Please design a double-acting ring piston for a rotating air cylinder, 800 a year. Take the cylinder's floor as zero. The bore is 63 mm, the ceiling is at 11.5, and the piston must stop on both after 2.5 mm of travel.

It drives a steel sleeve, which slides in its own close guide and so fixes the piston's line. The sleeve, with the piston on the floor, has an M32 x 1 male thread from 0.5 to 4.5, a 30.5 mm seat for a 30 x 1.5 O-ring up to 7, and a 35.97 mm collar from 7 to 8.5. The collar takes the forward push.

Two fixed 4 mm pins, opposite on a 43 mm circle, hang from the ceiling to height 6 and must keep the piston from turning. Closing air enters through the floor outside radius 25. Opening air enters through the ceiling at radius 19. Pressure reaches 0.7 MPa: 1,840 N forward, 1,720 N back.

Stresses are low and the seals do the sliding, so C45 is enough. Hollow bar saves drilling out the middle, and the rim, groove, pilot and thread come from one chucking, which keeps them concentric.

The height is 11.5 − 2.5 = 9 mm. The rim is 62.8 mm, 0.1 mm clear a side, because the sleeve already guides and a second guide would fight it. A 58 x 2.5 O-ring in a 58.7 mm groove seals it.

Both faces stand back 0.5 mm where air enters, so pressure gets under the piston at each stop. It rests on a 38 mm pad at the rear: 1,720 N on π/4 × (38² − 32²) = 330 mm² is 5 MPa. In front it stops on its rim, outside 50 mm.

A shoulder at 7 mm pushes the sleeve's collar, and the thread pulls it back. The 4.2 mm pin holes are 5.7 mm deep, which leaves 0.7 mm below the pins at full stroke.

CAD program (build123d, mm):

```python
"""Piston. Double-acting ring piston, screwed on to the sleeve's tail. The cylinder's floor lies at z = 18.5 here, not at zero."""

import math
from build123d import *

EDGE = 0.5  # chamfer of outer edges
BREAK = 0.3  # chamfer of holes and small edges
DRILL_ANGLE = 118
CYLINDER_D, FLOOR, CEILING, STROKE = 63, 18.5, 30, 2.5
PISTON_TOP = CEILING - STROKE
PISTON_PLAY = 0.2
AIR_STEP, REAR_STOP_D, FRONT_STOP_D = 0.5, 38, 50  # the piston's faces stand back so that air gets under them
TAIL_THREAD = 32
TAIL_THREAD_TOP = 23
COLLAR_D, COLLAR_BOTTOM = 36, 25.5  # the piston pushes on the sleeve's collar
COLLAR_TOP = PISTON_TOP - AIR_STEP
PIN_CIRCLE = 43
PIN_TURN = 55
PIN_HOLE_D = 4.2
PIN_HOLE_DEPTH = 5.7
GLAND = 1.25
TAIL_SEAL_SEAT = 30.5
TAIL_SEAL_LEAD = 0.55
PISTON_SEAL_Z = 23.25
PISTON_GROOVE_D = 58.7
PISTON_GROOVE_WIDTH = 3.3


def half_section(*points):
    """The half section of a round piece, from its corners as (diameter, height)."""
    with BuildSketch(Plane.XZ) as section:
        with BuildLine():
            Polyline(*[(d / 2, z) for d, z in points], close=True)
        make_face()
    return section.sketch


def band(d0, d1, z0, width):
    """The half section of a groove or a plain ring."""
    return half_section((d0, z0), (d1, z0), (d1, z0 + width), (d0, z0 + width))


def point_length(d):
    """How far a drill's point reaches beyond its full diameter."""
    return d / 2 / math.tan(math.radians(DRILL_ANGLE / 2))


def hole(*steps, mouth=0):
    """A drilled hole that goes down from z = 0 in steps of (diameter, depth), with a chamfer at its mouth."""
    first, (last, end) = steps[0][0], steps[-1]
    corners, top = [(0, 0), (first + 2 * mouth, 0)], mouth
    for d, depth in steps:
        corners += [(d, -top), (d, -depth)]
        top = depth
    with BuildPart() as tool:
        revolve(half_section(*dict.fromkeys(corners), (0, -end - point_length(last))), Axis.Z)
    return tool.part


def around(circle, z, turn, count, down=False):
    """Places on a pitch circle, looking up the bore or down it."""
    return [Rot(0, 0, turn + 360 * i / count) * Pos(circle / 2, 0, z) * Rot(180 * down, 0, 0) for i in range(count)]


rim, seal_bore = CYLINDER_D - PISTON_PLAY, TAIL_SEAL_SEAT + 2 * GLAND
with BuildPart() as piston:
    revolve(half_section(
        (0, FLOOR), (REAR_STOP_D, FLOOR), (REAR_STOP_D, FLOOR + AIR_STEP), (rim - 2 * EDGE, FLOOR + AIR_STEP), (rim, FLOOR + AIR_STEP + EDGE),
        (rim, PISTON_TOP - EDGE), (rim - 2 * EDGE, PISTON_TOP), (0, PISTON_TOP)), Axis.Z)
    revolve(band(PISTON_GROOVE_D, CYLINDER_D, PISTON_SEAL_Z - PISTON_GROOVE_WIDTH / 2, PISTON_GROOVE_WIDTH), Axis.Z, mode=Mode.SUBTRACT)
    # Thread, bore for the static seal, pilot for the collar, and the step for the opening air
    revolve(half_section(
        (0, FLOOR), (TAIL_THREAD, FLOOR), (TAIL_THREAD, TAIL_THREAD_TOP), (seal_bore, TAIL_THREAD_TOP), (seal_bore, COLLAR_BOTTOM - TAIL_SEAL_LEAD),
        (seal_bore + 2 * BREAK, COLLAR_BOTTOM), (COLLAR_D, COLLAR_BOTTOM), (COLLAR_D, COLLAR_TOP - BREAK), (COLLAR_D + 2 * BREAK, COLLAR_TOP),
        (FRONT_STOP_D, COLLAR_TOP), (FRONT_STOP_D, PISTON_TOP), (0, PISTON_TOP)), Axis.Z, mode=Mode.SUBTRACT)
    with Locations(*around(PIN_CIRCLE, COLLAR_TOP, PIN_TURN, 2)):
        add(hole((PIN_HOLE_D, PIN_HOLE_DEPTH), mouth=BREAK), mode=Mode.SUBTRACT)

result = piston.part
```
